This is the left end panel of a media console. It carries the top, a door and one end of a shelf. Heights count from its lower end, depths from the cabinet's front, and thickness from its inner face.

- Floor and top panels are 580 apart; the rear is at depth 460.
- 8 mm dowels enter both ends by 19, at depths 64 and 384, 12.5 in.
- 5 mm screws enter 25 from below at depths 96 and 352, 12.5 in. Bolts for 15 x 13.5 cams hang 34 down from the top at the same depths, 9 in.
- Hinge plates sit at heights 90 and 490. Each has two 3.5 x 16 screws, 32 apart in height, at depth 58, through a 2.5 flange.
- A 4 mm back, front face at depth 426, reaches 5.6 past the inner face.
- Shelf supports have 5 mm pins, 8 long, at depths 77 and 394. The middle height is 271, adjustable over 100 or more.

The outer face is seen. The front gets 2 mm edge band. 2,000 a year.

Everything fastens from the inner face or the ends, because the outer face is on show. I use 25 mm MDF with printed faces. Behind the deepest bore, the hinge screws' 14.5 mm pilots, 10.5 mm of board remains.

A CNC router cuts the panel to 458 x 580 mm, which leaves room for the front band, and bores the face in one clamping. The holes in the ends follow on a boring jig.

- Cam bores, 15 across and 13.5 deep, lie 34 below the top end and meet 8 mm bolt bores.
- Dowel holes are 20 deep, 1 mm more than the dowels need. Screw pilots are 3.5 mm across and 28 deep.
- Two columns of five 5 mm holes at 32 mm pitch give the shelf 128 mm of adjustment.
- The back's groove, 4.5 wide and 6 deep, runs the full height, so the back can slide in from above.

The model, in FreeCAD:

```python
"""Left side."""

import FreeCAD as App
import Part
from FreeCAD import Vector

DEPTH = 460
HEIGHT = 780
THICK, BOARD = 25, 18  # top, bottom and sides; dividers, shelves and doors: the nearest stock sheets
BAND_T = 2  # oak-print ABS edge band
FOOT_H = 10
LEG_H = 140
BACK_INSET = 18
BACK_STAGGER = 16  # the bay backs stand further in, so that a divider's two grooves don't lie opposite
GROOVE_W = 4.5
GROOVE_DEEP = 6
BAY_SHELF_SETBACK = 45  # clear of the open door's edge
DOOR_SETBACK = 3
PITCH = 32
FIXING_YS = (3 * PITCH, 11 * PITCH)  # cams and carcass screws, from the front
DOWEL_D = 8
DOWEL_L = 30
DOWEL_IN_FACE = 11
CAM_D, CAM_H, CAM_REACH, CAM_AXIS = 15, 13.5, 34, 9  # 15 mm cam, 34 mm bolt
BOLT_BORE = 8
SCREW_L = 50
SCREW_PILOT = 3.5
PIN_D, PIN_L, PIN_DROP, PIN_ROWS = 5, 8, 10, 5  # 5 mm shelf support; rows in the closed bays
WOOD_L = 16
WOOD_PILOT = 2.5
END_ROOM = 1  # a blind hole is this much deeper than what goes into it
HINGE_SPAN = 400
FLANGE_T = 2.5
PLATE_Y = 37


def pair(span):
    return (-span / 2, span / 2)


BASE_Z = FOOT_H + LEG_H
DECK_Z, TOP_Z = BASE_Z + THICK, HEIGHT - THICK
INNER_H = TOP_Z - DECK_Z
DOOR_Y = DOOR_SETBACK + BOARD
BACK_Y = DEPTH - BACK_INSET
BAY_BACK_Y = BACK_Y - BACK_STAGGER
BAY_SHELF_Z = (INNER_H - BOARD) / 2
BAY_PIN_YS = (BAY_SHELF_SETBACK + PITCH, BAY_BACK_Y - PITCH)
DOWEL_YS = (FIXING_YS[0] - PITCH, FIXING_YS[1] + PITCH)


def bore(points, direction, diameter, depth):
    return [Part.makeCylinder(diameter / 2, depth, Vector(*p), direction) for p in points]


# The face toward the closed bay lies at x = 0.
inward = Vector(-1, 0, 0)
up = Vector(0, 0, 1)
down = Vector(0, 0, -1)

middle = -THICK / 2
rows = [BAY_SHELF_Z - PIN_DROP + (k - PIN_ROWS // 2) * PITCH for k in range(PIN_ROWS)]
dowel_depth = DOWEL_L - DOWEL_IN_FACE + END_ROOM
plate_holes = [(0, DOOR_Y + PLATE_Y, INNER_H / 2 + z + dz) for z in pair(HINGE_SPAN) for dz in pair(PITCH)]

panel = Part.makeBox(THICK, DEPTH - BAND_T, INNER_H, Vector(-THICK, BAND_T, 0))
groove = Part.makeBox(GROOVE_DEEP, GROOVE_W, INNER_H, Vector(-GROOVE_DEEP, BAY_BACK_Y, 0))

holes = (
    bore([(0, y, INNER_H - CAM_REACH) for y in FIXING_YS], inward, CAM_D, CAM_H)
    + bore([(-CAM_AXIS, y, INNER_H) for y in FIXING_YS], down, BOLT_BORE, CAM_REACH)
    + bore([(middle, y, 0) for y in DOWEL_YS], up, DOWEL_D, dowel_depth)
    + bore([(middle, y, INNER_H) for y in DOWEL_YS], down, DOWEL_D, dowel_depth)
    + bore([(middle, y, 0) for y in FIXING_YS], up, SCREW_PILOT, SCREW_L - THICK + 3 * END_ROOM)
    + bore([(0, y, z) for y in BAY_PIN_YS for z in rows], inward, PIN_D, PIN_L + END_ROOM)
    + bore(plate_holes, inward, WOOD_PILOT, WOOD_L - FLANGE_T + END_ROOM)
)

side = panel.cut(groove).cut(holes)

result = side
Part.show(result)
```
